A fabric bellows closes the gap between a vehicle's cover and its lifting platform. Each end of the fabric needs a stiff frame that holds its shape and can be screwed down. One design should serve both ends: 200 a year.
- Bellows: 584 x 1,384 outside, corner radius 87, pleats 20 deep; its cuffs are glued on.
- Lower neighbour: a 2 mm steel cover, screwed from below with M5 x 8.
- Upper neighbour: a 10 mm steel platform, screwed from above with M5 x 16, heads sunk flush.
- Screw places from the centre: (±282, ±190), (±282, ±570) and (±120, ±682).
- Screws may not reach the fabric. The space inside the pleats belongs to the lift.
- Load: the 1.8 kg bellows and the pull of its folds. Dry indoor air.

Both screws leave the same length in the frame: 8 less 2, and 16 less 10, is 6 mm. One thickness therefore suits either end, but 6 mm is too thin: the screws then end level with the face where the cuff is glued. Screws of these lengths may come 0.3 mm too long, and would press into the fabric. The frame is therefore cut from 8 mm sheet: the screws hold by 6 mm of thread, seven turns of M5, and their tips stay nearly 2 mm short of the cuff.

The outline follows the bellows at 584 x 1,384. The frame is 20 wide, as deep as the pleats, so it takes no room from the lift, and the screws sit in the middle of that width.

With so little load, aluminium 5052 is stiff enough and keeps weight off the platform. Cutting the ring in one piece by laser leaves no joints at the corners for the fabric to pucker over. The threads go in afterwards in a jig, and it is anodised, which gives the glue a clean, lasting surface.

The model, in CadQuery:

```python
"""Bellows rim."""

import cadquery as cq

DECK_W = 590
DECK_L = 1390
DECK_R = 90
BELLOWS_INSET = 3
PLEAT_DEPTH = 20
BELLOWS_RIM_T = 8  # the screws reach 6 into it, and stay clear of the glued cuff
BELLOWS_HOLES = [(s * 282, y) for s in (1, -1) for y in (-570, -190, 190, 570)] + [(x, s * 682) for s in (1, -1) for x in (-120, 120)]


def bellows_plan(inset):
    inset += BELLOWS_INSET
    return DECK_W - 2 * inset, DECK_L - 2 * inset, DECK_R - inset


def bellows_block(inset):
    width, length, radius = bellows_plan(inset)
    return cq.Workplane("XY").rect(width, length).extrude(BELLOWS_RIM_T).edges("|Z").fillet(radius)


result = (
    bellows_block(0)
    .cut(bellows_block(PLEAT_DEPTH))
    .cut(cq.Workplane("XY").pushPoints(BELLOWS_HOLES).circle(5 / 2).extrude(BELLOWS_RIM_T))
)
```
